Under the loading opening of an X-ray cabinet, a rotary table carries a turning panel. Two of these uprights, 556 mm apart, and a third post hold the table's plate and the sill. Heights count from the top of the bottom rail, on which the upright is welded; the sill's underside is at 547 mm, and rail and sill are both 100 mm wide. The table plate's edge, 20 mm thick, is welded to the side face at 392 to 412 mm. On the face that looks into the cabinet, a lug 25 mm thick is held by two M8 x 35 screws at 422 and 482 mm. Table, panel and castings weigh about 950 kg, and the table's peak torque is 1500 N m. The shop needs 24 a year.

I use a sawn length of 100 x 100 x 8 mm square tube in S235. It is as wide as the rail and the sill, so all faces are flush and the wall's sheets lie flat across them.

Strength is not the question. Even with all 950 kg on one post, 9.3 kN on about 2800 mm² is 3 MPa. The torque gives 1500 / 0.556 = 2.7 kN forward or back at each post, at the table plate's height. With both ends welded, that bends the tube by about 210 N m, or 2.7 MPa. The post is therefore stiff, which keeps the panel's gaps even.

The length is 547 mm with square ends. The two M8 threads go straight through the 8 mm wall. An M8 x 35 screw leaves 10 mm beyond the lug, so it uses the whole wall. They are drilled in a jig before welding, while the tube is easy to handle.

The model, in OpenSCAD:

```openscad
// Sill post, lying along x about its middle: its foot is at x = -273.5, and +z looks into the cabinet.
//
// The constants' heights count from the ground, 338 below the top of the bottom rail.

$fn = 96;

TUBE = 100;  // square tube of base and frame
TUBE_WALL = 8;
SKID_HIGH = 100;
SKIN = 5;
LEAD = 18;
DECK = 10;
BASE_TOP = SKID_HIGH + TUBE;
DECK_TOP = BASE_TOP + DECK;
FLOOR_LEAD_TOP = DECK_TOP + LEAD;  // the floor's lead covers the whole plan, and the walls' lead stands on it
FLOOR_TOP = FLOOR_LEAD_TOP + DECK;
RAIL_TOP = FLOOR_TOP + TUBE;  // top of the frame's bottom rails
PANEL_LOW = 1015;
PANEL_GAP = 7;
LINING = SKIN + LEAD;
WALL_CUT_LOW = PANEL_LOW - PANEL_GAP - LINING;
HOOD_LUG_Z = 790;
HOOD_SCREWS = 60;
HOOD_TAP = 8;  // threads stand at their major diameter
SILL_POST_LONG = WALL_CUT_LOW - TUBE - RAIL_TOP;
HOOD_LUG_X = HOOD_LUG_Z - RAIL_TOP - SILL_POST_LONG / 2;
eps = 0.01;

function row(pitch, count) = [for (k = [0 : count - 1]) (k - (count - 1) / 2) * pitch];

module rounded_square(size, r) {
    offset(r = r)
        square(size - 2 * r, center = true);
}

module tube(size, wall, long) {
    rotate([90, 0, 90])
        linear_extrude(height = long, center = true)
            difference() {
                rounded_square(size, 1.5 * wall);
                rounded_square(size - 2 * wall, 0.5 * wall);
            }
}

difference() {
    tube(TUBE, TUBE_WALL, SILL_POST_LONG);

    for (u = row(HOOD_SCREWS, 2))
        translate([HOOD_LUG_X + u, 0, TUBE / 2 - TUBE_WALL - eps])
            cylinder(d = HOOD_TAP, h = TUBE_WALL + 2 * eps);
}
```
